- Carries the right edges of 25 wafers, 300 mm across and 128 g each, in a sealed pod. Datum: wafers' axis and port plane; x right, y rear, z up, mm.
- Wafer undersides at z 44, then every 10. A robot needs everything inside x 125 free.
- The closing door's two sprung fingers push each wafer back at x ±23.5 with up to 3 N; with no wafer there, they stand at y −141.4. It must then rise 1.2 and be held at its rear edge; when the door leaves, it must slide back down.
- Shell inside: wall at x 155, flaring to 170 at y −110 and closing to 135 at y 80; floor z 31, roof z 301. Rails on both, 5 high and 1.5 thick, at x 149.7 from y −70 rearward. The part slides in from the front.
- Two 3 mm pins with 4.6 heads enter bosses at (167.3, −117), z 106.5 and 226.5.
- Wash water must drain, and charge too. Dried at 70 °C. 30,000 a year.

Wafers touch this part, so it is dissipative PEEK, moulded with the shelves drawn sideways. Each shelf carries only 0.63 N; it tapers from 2.6 mm at its root to 1.6 mm at its tip, at x 134.

Two pads, 2 mm wide, lift the wafer clear of the shelf. They rise slightly outward, so the wafer rests on its very edge. Behind them, 32° round from the x axis, a V seat stands 0.5 mm clear of a resting wafer. Its lower flank rises 1.4 mm in 0.8 mm, which turns the door's push into lift. At 32°, 1 mm back is only 0.53 mm toward the seat. The edge has 0.5 mm of gap and 0.8 mm of flank to cross, so the wafer must go 1.3 / 0.53 = 2.5 mm back to bottom in the V, about 1.2 mm up. The door's fingers reach that far: a resting wafer's front edge is at y −148.1 where they touch it, 6.7 mm ahead of where they stand when free, so they still press when it bottoms. The slide back depends on low friction and needs a test.

A 2.3 mm spine ties the shelves together. Twelve stand-offs hold it 1.2 mm off the shell's wall, and a large opening lets wash water through. Ledges and skirts at both ends run on and behind the rails. Two forked lugs at the front edge take the pins.

The part in CadQuery (millimetres):

```python
"""Right shelves."""

from functools import cache
from math import hypot, radians, tan
import cadquery as cq

FRONT, MID = -166, 166.5  # the door's face and middle, SEMI E62
DRAFT = 0.6
SLOPE = tan(radians(DRAFT))
PEG_D = 3
WAFERS = 25
PITCH = 10
FIRST_WAFER = 44
LEVELS = [FIRST_WAFER + PITCH * i for i in range(WAFERS)]
SHELF_TIP, SHELF_FRONT, SHELF_REAR = 134, -80, 80
PAD_Y, PAD_H = 50, 0.5
BACKSTOP = 32
BACKSTOP_R = 152
BACKSTOP_W = 8
V_SEAT = [(0, -2.5), (1.5, -0.8), (1.5, 0), (0.7, 1.4), (0.7, 1.9), (1.2, 2.5), (1.2, 2.9), (0, 5.5)]  # out from the backstop, up from the pads
SPINE_AT, SPINE_T, SPINE_FRONT = 7, 2.3, -103  # its face lies so far inside the shell's skin
RAIL_X, RAIL_Y, RAIL_T, RAIL_H, SKIRT_H, HEADROOM = 149.7, (-70, 24), 1.5, 5, 3, 0.5
STAND_OFFS = (-75, 17, 68)
LUG_AT, LUG_Z, LUG_T, LUG_H = (167.3, -117), (MID - 60, MID + 60), 1.6, 10  # two forked lugs at its front edge are pinned to blind bosses
DOOR_W = 365
RETAINER_T = 1.8
PIN_HEAD = 4.6
WALL = 3.5
ROOF_T = 4.4
SIDE_X = 158.5
HALF_H = 139
REAR = 168
REAR_CROWN = 165
PLAN = [(174.5, -160, 0), (174, -110, 9), (SIDE_X + 92 * SLOPE, -92, 4), (SIDE_X - 33 * SLOPE, 33, 12),
        (138.5, 80, 8), (134, REAR, 20), (91, REAR, 10), (77, 158, 8)]  # x, y, radius


def block(x, y, z):
    """A box from three ranges."""
    return cq.Workplane(origin=(x[0], y[0], z[0])).box(x[1] - x[0], y[1] - y[0], z[1] - z[0], centered=False)


def at_backstop(part):
    """A part turned from the x axis to the backstop."""
    return part.rotate((0, 0, 0), (0, 0, 1), BACKSTOP)


@cache
def plan(inset):
    """The shell seen from above, so far inside its skin, at full height."""
    right = [(x, y) for x, y, _ in PLAN]
    left = [(-x, y) for x, y in reversed(right)]
    outline = (
        cq.Workplane()
        .polyline(right)
        .threePointArc((0, REAR_CROWN), left[0])
        .polyline(left[1:], includeCurrent=True)
        .close()
        .val()
    )
    face = cq.Face.makeFromWires(outline)
    for x, y, r in PLAN[1:]:
        face = face.fillet2D(r, [v for v in face.Vertices() if hypot(abs(v.X) - x, v.Y - y) < 0.01])
    skin = face.outerWire().offset2D(-inset)[0]
    return cq.Workplane().add(skin).toPending().extrude(2 * MID)


def clear_of_ends(gap, headroom=0):
    """All on the right that keeps a gap to floor and roof."""
    low = [(y, MID - HALF_H + WALL + gap + y * SLOPE) for y in (FRONT, REAR)]
    high = [(y, MID + HALF_H - ROOF_T - gap - headroom - y * SLOPE) for y in (REAR, FRONT)]
    return cq.Workplane("YZ").polyline(low + high).close().extrude(DOOR_W / 2)


def rail_face(y, side):
    """A point on the outer (side 1) or inner face of the rails, which thicken to the rear."""
    return RAIL_X + side * (RAIL_T / 2 + (y - RAIL_Y[0]) * SLOPE), y


@cache
def inside_column(out):
    """All inside the right column's face, moved out by so much. It follows the wall, and turns in at the backstop."""
    behind = at_backstop(block((BACKSTOP_R + out, 400), (-400, 400), (-1, 2 * MID + 1)))
    return plan(SPINE_AT - out).cut(behind)


@cache
def spine():
    """The right column's wall. Its front edge flares with the shell, and so stiffens it."""
    side = (
        cq.Workplane()
        .polyline([(100, SPINE_FRONT + 1), (170, SPINE_FRONT - 1), (170, REAR), (100, REAR)])
        .close()
        .extrude(2 * MID)
    )
    return (
        inside_column(SPINE_T)
        .cut(inside_column(0))
        .intersect(side)
        .cut(at_backstop(block((0, 400), (BACKSTOP_W / 2, 400), (-1, 2 * MID + 1))))
        .intersect(clear_of_ends(RAIL_H, HEADROOM))
    )


def column_lug():
    """A forked lug on a short arm."""
    x, y, back = LUG_AT[0], LUG_AT[1] - RETAINER_T, spine().val().BoundingBox().xmax
    arm = block((back - SPINE_T, back), (y, SPINE_FRONT + 2), (-LUG_H / 2, LUG_H / 2))
    lug = (
        cq.Workplane("YZ", origin=(back, y + LUG_T / 2, 0))
        .rect(LUG_T, LUG_H)
        .extrude(x + PIN_HEAD / 2 - back, taper=DRAFT)
    )
    root, mouth = PEG_D / 2 + 0.25, PEG_D / 2 + 0.3
    bottom, top = x - PEG_D / 2 - 0.4, x + PIN_HEAD
    fork = (
        cq.Workplane("ZX", origin=(0, y, 0))
        .polyline([(root, bottom), (mouth, top), (-mouth, top), (-root, bottom)])
        .close()
        .extrude(LUG_T + 1, both=True)
        .edges("|Y and <X")
        .fillet(1)
    )
    return arm.intersect(inside_column(SPINE_T).translate((0, 0, -MID))).union(lug).cut(fork)


def make_shelf():
    """One shelf, with its wafer's underside at z = 0."""
    top = -PAD_H
    shelf = (
        cq.Workplane("XZ")
        .polyline([(SHELF_TIP, top - 0.3), (SIDE_X, top), (SIDE_X, top - 3), (SHELF_TIP, top - 1.9)])
        .close()
        .extrude(100, both=True)
    )
    for y in (-PAD_Y, PAD_Y):  # the wafer lies on two pads a side
        pad = (
            cq.Workplane("XZ", origin=(0, y, 0))
            .polyline([(SHELF_TIP + 2, -1), (SIDE_X, -1), (SIDE_X, 0.18), (SHELF_TIP + 2, -0.06)])
            .close()
            .extrude(1, both=True)
        )
        shelf = shelf.union(pad)
    outline = [(SHELF_TIP, SHELF_FRONT + 17), (SIDE_X - 6, SHELF_FRONT + 1), (170, SHELF_FRONT + 1), (170, SHELF_REAR), (SHELF_TIP, SHELF_REAR)]
    return (
        shelf
        .intersect(cq.Workplane().polyline(outline).close().extrude(9, both=True))
        .intersect(inside_column(SPINE_T).translate((0, 0, -MID)))
    )


def make_seat():
    """The V seat on the backstop, behind a shelf."""
    bar = (
        cq.Workplane("XZ", origin=(0, BACKSTOP_W / 2, 0))
        .polyline([(BACKSTOP_R - out, z) for out, z in V_SEAT])
        .close()
        .extrude(2 * BACKSTOP_W)
    )
    rear = (
        cq.Workplane()
        .polyline([(SHELF_TIP - 20, SHELF_REAR - 2), (SHELF_TIP + 20, SHELF_REAR - 6),
                   (SHELF_TIP + 20, SHELF_REAR + 20), (SHELF_TIP - 20, SHELF_REAR + 20)])
        .close()
        .extrude(9, both=True)
    )
    return at_backstop(bar).intersect(rear)


def shoe(face, gap, reach):
    """A strip at each end of the column, from a gap to a reach off floor and roof."""
    return (
        cq.Workplane()
        .polyline([*face, (SIDE_X, RAIL_Y[1]), (SIDE_X, RAIL_Y[0])])
        .close()
        .extrude(2 * MID)
        .intersect(clear_of_ends(gap, HEADROOM))
        .cut(clear_of_ends(reach, HEADROOM))
    )


def make_right_shelves():
    # each end has a ledge that lies on a rail, and a skirt behind it
    ledge, skirt = [(RAIL_X - 0.6, y) for y in RAIL_Y], [(rail_face(y, 1)[0] + 0.1, y) for y in RAIL_Y]
    shoes = (
        shoe(ledge, RAIL_H, RAIL_H + SPINE_T)
        .union(shoe(skirt, RAIL_H - SKIRT_H, RAIL_H))
        .intersect(inside_column(SPINE_T))
    )
    stand_offs = (
        cq.Workplane("YZ", origin=(SIDE_X, 0, 0))
        .pushPoints([(y, z) for y in STAND_OFFS for z in (LEVELS[0], LEVELS[8], LEVELS[16], LEVELS[-1])])
        .rect(6, SPINE_T)
        .extrude(30, both=True)
        .intersect(plan(WALL + 0.05).cut(plan(SPINE_AT - 1)))
    )
    body = spine().union(shoes).union(stand_offs)
    lug = column_lug()
    for z in LUG_Z:
        body = body.union(lug.translate((0, 0, z)))
    body = body.cut(wash_slot())

    level = make_shelf().union(make_seat()).val()
    levels = (
        cq.Workplane()
        .pushPoints([(0, 0, z) for z in LEVELS])
        .eachpoint(lambda loc: level.moved(loc))
    )
    return body.union(levels)


def wash_slot():
    """An opening in the right column that lets wash water through."""
    front, rear, low, high = SHELF_FRONT + 16, -14, LEVELS[0] - 4.5, LEVELS[-1] + 6
    depth = 10
    return (
        cq.Workplane("YZ", origin=(SIDE_X - depth, (front + rear) / 2, (low + high) / 2))
        .rect(rear - front + 2 * depth * SLOPE, high - low + 2 * depth * SLOPE)
        .extrude(depth, taper=DRAFT)
    )


result = make_right_shelves()
```
